A robot's trowelling head rolls by ±5° to follow the floor. It hangs from a fork, and the fork's hub turns on this stub, which points forward from a steel carrier.

- Datum: the carrier plate's front face. The plate is weldable steel, 9.5 mm thick, with a 30.3 mm hole.
- The hub is 100 mm long and starts 7.7 mm ahead of the datum. It has a bronze bush at each end, 30 mm bore and 25 mm long.
- A washer, 40 mm in diameter and held by an M10 screw, keeps the hub on. The hub must turn freely, with less than 0.5 mm of end play.
- Worst load: 2.1 kN downward, 292 mm ahead of the datum, if the tool sticks to the concrete during a lift.
- 100 a year; the bushes carry their own oil.

The load hangs far out, so bending at the root decides the material. At the journal's shoulder the lever is 285 mm: 2,100 × 0.285 = 600 N·m. The bushes fix the journal near 30 mm, with a section modulus of 2,640 mm³, so the stress reaches about 227 MPa. S235 would yield. S355 leaves a factor of 1.5 and still welds well.

The stub is turned from bar. A 30 mm plug fills the plate's hole, and a 42 mm collar seats on its face, so the axle stands square while it is welded. The collar is 7.5 mm thick, which leaves 0.2 mm to the hub.

The 29.95 mm journal ends 0.2 mm beyond the hub. The washer clamps on the axle and not on the hub, and the total play is 0.4 mm. An M10 thread, 24 mm deep, takes its screw. The journal is masked when the carrier is coated.

CAD program (build123d, mm):

```python
"""Roll axle."""

from math import acos, sin, tan
from build123d import *

T_THICK = 9.53
COARSE = {3: 0.5, 4: 0.7, 5: 0.8, 6: 1, 8: 1.25, 10: 1.5, 12: 1.75, 16: 2}  # thread pitches, ISO 261
PAN_X = 1040
CARRIER_X = 738
BRIDGE_X = -230
FORK_HUB_L = 100
FORK_HUB_X = BRIDGE_X - T_THICK / 2 - FORK_HUB_L / 2
ROLL_COLLAR = PAN_X + FORK_HUB_X - 0.2 - CARRIER_X - T_THICK


def outline(*corners, mode=Mode.ADD):
    """Adds a closed outline to the open sketch; a corner's third number is its radius."""
    points, ends, edges = [Vector(*c[:2]) for c in corners], [], []
    for k, (corner, p) in enumerate(zip(corners, points)):
        back, ahead = (points[k - 1] - p).normalized(), (points[(k + 1) % len(points)] - p).normalized()
        if len(corner) < 3 or not corner[2]:
            ends.append((p, None, p))
        else:
            half = acos(back.dot(ahead)) / 2
            run, crown = corner[2] / tan(half), corner[2] / sin(half) - corner[2]
            ends.append((p + back * run, p + (back + ahead).normalized() * crown, p + ahead * run))
    for (start, crown, end), following in zip(ends, ends[1:] + ends[:1]):
        if crown is not None:
            edges.append(Edge.make_three_point_arc(start, crown, end))
        if (following[0] - end).length > 1e-6:
            edges.append(Edge.make_line(end, following[0]))
    add(Face(Wire(edges)), mode=mode)


def half_section(*corners):
    """Adds the half section of a turned piece from (diameter, z) corners; a third number is the corner's chamfer."""
    points, cut = [Vector(c[0] / 2, c[1]) for c in corners], []
    for k, (corner, p) in enumerate(zip(corners, points)):
        beside = (points[k - 1], points[(k + 1) % len(points)])
        cut += [p + (q - p).normalized() * corner[2] for q in beside] if len(corner) > 2 else [p]
    outline(*((p.X, p.Y) for p in cut))


def drill(d, depth, face, spots=((0, 0),)):
    """Sinks holes into the open part from a face, whose normal points out of the metal."""
    with Locations(face), Locations(*spots):
        Cylinder(d / 2, depth, align=(Align.CENTER, Align.CENTER, Align.MAX), mode=Mode.SUBTRACT)


def tap(d, depth, face, spots=((0, 0),)):
    """Blind tapped holes: the thread to depth, and the core hole two pitches further."""
    drill(d, depth, face, spots)
    drill(round(d - COARSE[d] + 0.01, 1), depth + 2 * COARSE[d], face, spots)


def top(z):
    return Plane.XY.offset(z)


ROLL_END = ROLL_COLLAR + FORK_HUB_L + 0.4

with BuildPart() as part:
    with BuildSketch(Plane.XZ):
        half_section((0, -T_THICK), (30, -T_THICK, 1), (30, 0), (42, 0, 0.3), (42, ROLL_COLLAR, 0.5), (29.95, ROLL_COLLAR), (29.95, ROLL_END, 1), (0, ROLL_END))
    revolve(axis=Axis.Z)
    tap(10, 24, top(ROLL_END))

result = part.part
```
